Users turn this by hand, often with gloves, to drive a sample holder: 1.5 N m in normal work, up to 3 N m before the drive slips.

It fits the open end of a barrel, 64 mm across. Take the barrel's end face as zero. In it are four M3 threads, 6.5 mm deep, on a 57 mm circle; use M3 x 12 socket screws. A fixed tube inside, 30 mm across, sticks out to 4 mm with a retaining ring 34 mm across on it, and neither may be touched. Round the tube, flush with the barrel's end face, lies a ball bearing 42 mm across. The knob has to keep it in its seat and may touch only its outer ring, which is 37.8 mm across inside. The knob should close this end off.

Behind the barrel there is room to 30 mm, and round the axis a circle of 110 mm. The dial further along the barrel is 72 mm across, and the two should match.

Bakes reach 120 °C. We sell 300 a year.

At 72 mm across, to match the dial, 1.5 N m takes 1.5 / 0.036 = 42 N at the rim, which a hand can give. The surface has to grip a glove, so it has a straight knurl of 178 teeth, 0.9 mm deep.

The knurl is hobbed, and the hob needs somewhere to run out. A groove 67.8 mm across follows the knurl, and the plain rim behind it, at 69.8 mm, is just below the tooth roots.

An 11 mm skirt, bored 64.2 mm, centres the knob on the barrel and keeps a 3 mm wall under the teeth. A hollow 38.5 mm across and 5 mm deep clears the fixed tube by 1 mm and the retaining ring all round; behind it the end is closed by 8 mm of metal. The face round the hollow keeps the bearing in by the outermost 1.75 mm of its outer ring, and touches nothing further in.

Screw heads sit 6 mm deep, on 7 mm of metal, so 5 mm of each screw reaches the barrel. The knob is turned from 6061-T6, which is light, and anodised against wear.

CAD program (CadQuery, mm):

```python
"""Knob.

The axis is z. z = 0 is the skirt's open edge, so the barrel's end face is at z = 11 and the knob's closed end at z = 24.
KNOB_AT and BARREL_END count from a face further along the product; only their difference, the skirt's length, matters here.
"""

import math
import cadquery as cq

EDGE = 0.3  # broken edges
BEVEL = 1  # chamfers that show
M3_CLEAR = 3.4
M3_SINK = 6
AIR_LIP = 38.5  # bore of a shoulder that touches only the bearing's outer ring
BARREL_END = 150
DIAL_D = 72
END_SCREWS = 4
END_PCD = 57
END_GRIP = 7
BARREL_D = 64
KNOB_AT, KNOB_L, KNURL_END, RIM_FROM, RIM_D, RUN_OUT_D = 139, 24, 16.5, 20, 69.8, 67.8
KNURL_MODULE, KNURL_FLANK = 0.4, 25
KNURLS = round(DIAL_D / KNURL_MODULE) - 2
SKIRT_BORE, SKIRT_L, KNOB_HOLLOW = BARREL_D + 0.2, BARREL_END - KNOB_AT, 16
KNOB_OUT = [
    (DIAL_D - 2 * BEVEL, 0),
    (DIAL_D, BEVEL),
    (DIAL_D, KNURL_END),
    (RUN_OUT_D, RIM_FROM - BEVEL),
    (RIM_D, RIM_FROM),
    (RIM_D, KNOB_L - BEVEL),
    (RIM_D - 2 * BEVEL, KNOB_L),
]
KNOB_IN = [
    (SKIRT_BORE + 2 * EDGE, 0),
    (SKIRT_BORE, EDGE),
    (SKIRT_BORE, SKIRT_L),
    (AIR_LIP, SKIRT_L),
    (AIR_LIP, KNOB_HOLLOW),
    (0, KNOB_HOLLOW),
    (0, KNOB_L),
]

knob = (
    cq.Workplane("XZ")
    .polyline([(d / 2, z) for d, z in KNOB_OUT + KNOB_IN[::-1]])
    .close()
    .revolve(360, (0, 0, 0), (0, 1, 0))
    .faces(">Z")
    .workplane()
    .polarArray(END_PCD / 2, 0, 360, END_SCREWS)
    .cboreHole(M3_CLEAR, M3_SINK, KNOB_L - SKIRT_L - END_GRIP)
)

deep, wide = 2.25 * KNURL_MODULE, KNURL_MODULE * (math.pi / 2 + 2 * math.tan(math.radians(KNURL_FLANK)))
narrow = wide - 2 * deep * math.tan(math.radians(KNURL_FLANK))
groove = cq.Sketch().polygon(
    [(0, -wide / 2), (0, wide / 2), (-deep, narrow / 2), (-deep, -narrow / 2), (0, -wide / 2)]
)
knurl = (
    cq.Workplane("XY")
    .polarArray(DIAL_D / 2, 0, 360, KNURLS)
    .placeSketch(groove)
    .extrude(RIM_FROM - BEVEL)
)

result = knob.cut(knurl)
```
